Round blanks are stacked on a plate that rides up vertical rods as a lift pushes from below. Twelve such stations share a turntable, so the yearly need is 480.

Datum: the stack's axis, with y toward the turntable's axis, 430 mm away.
- Each station has a 30° sector, and neighbouring plates must not touch.
- Rods of 16 mm stand at 30° and 150° from x, and a third may be added at 270°. Their distance from the datum is set between 42 and 78 mm.
- The plate rests on a flat support, which stands 15 mm above the turntable and ends 4 mm inside the plate's outline. Four screw heads, 14 mm across and 4.4 mm high, stand up at (±78, -73) and (±52, 113).
- The lift has a 44 mm face with a coned spigot, 30 mm across and 5 mm high. It must keep the plate centred.
- Load: 42 kg of blanks, 90 to 120 mm across.
- The plate is lifted off by hand for cleaning. Coolant is present.

The sector decides the outline: 200 mm wide on the outer side, tapering to 144 mm near the turntable's axis, with 15 mm corners. That leaves more than 13 mm between neighbours.

I mill it from 12 mm 6061-T6, because the underside needs a blind seat. The seat is 30.4 mm across and 5.5 mm deep, so the spigot enters with 0.4 mm of play and the lift's flat face carries the load. 6.5 mm of metal remains above it.

Three slots 17 mm wide follow the rods' whole setting range with 0.5 mm each side. Four 17 mm holes drop over the screw heads, whose domes lead the plate home. Two hands lift the plate by its rim, which overhangs the support by 4 mm with 15 mm of room below. The round notch of 24 mm radius in one edge adds no grip, since the support reaches 20 mm past its deepest point; it can be left out. Anodising protects it from coolant and wear.

CAD program (FreeCAD, mm):

```python
"""Loose plate."""

import FreeCAD as App
import Part
from FreeCAD import Vector

PALLET = [(-100, -95), (100, -95), (100, 25), (72, 135), (-72, 135), (-100, 25)]
LOOSE_T = 12
PALLET_R = 15
PALLET_SCREWS, HEAD_HOLE = [(-78, -73), (78, -73), (52, 113), (-52, 113)], 17
PLATE_NOTCH = (48, (100, -38))
SLOT_A = (30, 150, 270)
SLOT_R = (42, 78)
ROD_D = 16
PUSHER_SPIGOT = (30, 5)
SPIGOT_PLAY = 0.4
UP = Vector(0, 0, 1)
CENTRE = (0, 0)


def drill(at, d, depth):
    return Part.makeCylinder(d / 2, depth, Vector(*at, 0))


def shape(points, height, radius):
    """A plate through points, with rounded corners."""
    outline = Part.makePolygon([Vector(*p, 0) for p in points + points[:1]])
    solid = Part.Face(outline).extrude(UP * height)
    corners = [e for e in solid.Edges if abs(e.CenterOfMass.z - height / 2) < 0.001]
    return solid.makeFillet(radius, corners)


def slot(angle, width, depth):
    """A radial slot, drawn along x and turned to its angle."""
    start, end = SLOT_R
    r = width / 2
    outline = Part.Wire([
        Part.LineSegment(Vector(start, -r, 0), Vector(end, -r, 0)).toShape(),
        Part.Arc(Vector(end, -r, 0), Vector(end + r, 0, 0), Vector(end, r, 0)).toShape(),
        Part.LineSegment(Vector(end, r, 0), Vector(start, r, 0)).toShape(),
        Part.Arc(Vector(start, r, 0), Vector(start - r, 0, 0), Vector(start, -r, 0)).toShape(),
    ])
    solid = Part.Face(outline).extrude(UP * depth)
    solid.rotate(Vector(0, 0, 0), UP, angle)
    return solid


def rod_slots(width, depth):
    return [slot(a, width, depth) for a in SLOT_A]


PLATE_SEAT = (PUSHER_SPIGOT[0] + SPIGOT_PLAY, PUSHER_SPIGOT[1] + 0.5)

notch_d, notch_at = PLATE_NOTCH
part = shape(PALLET, LOOSE_T, PALLET_R)
part = part.cut(drill(notch_at, notch_d, LOOSE_T))
part = part.cut(rod_slots(ROD_D + 1, LOOSE_T))
part = part.cut([drill(p, HEAD_HOLE, LOOSE_T) for p in PALLET_SCREWS])
part = part.cut(drill(CENTRE, *PLATE_SEAT))  # the pusher's spigot keeps the lifted plate centred

result = part
Part.show(result)
```
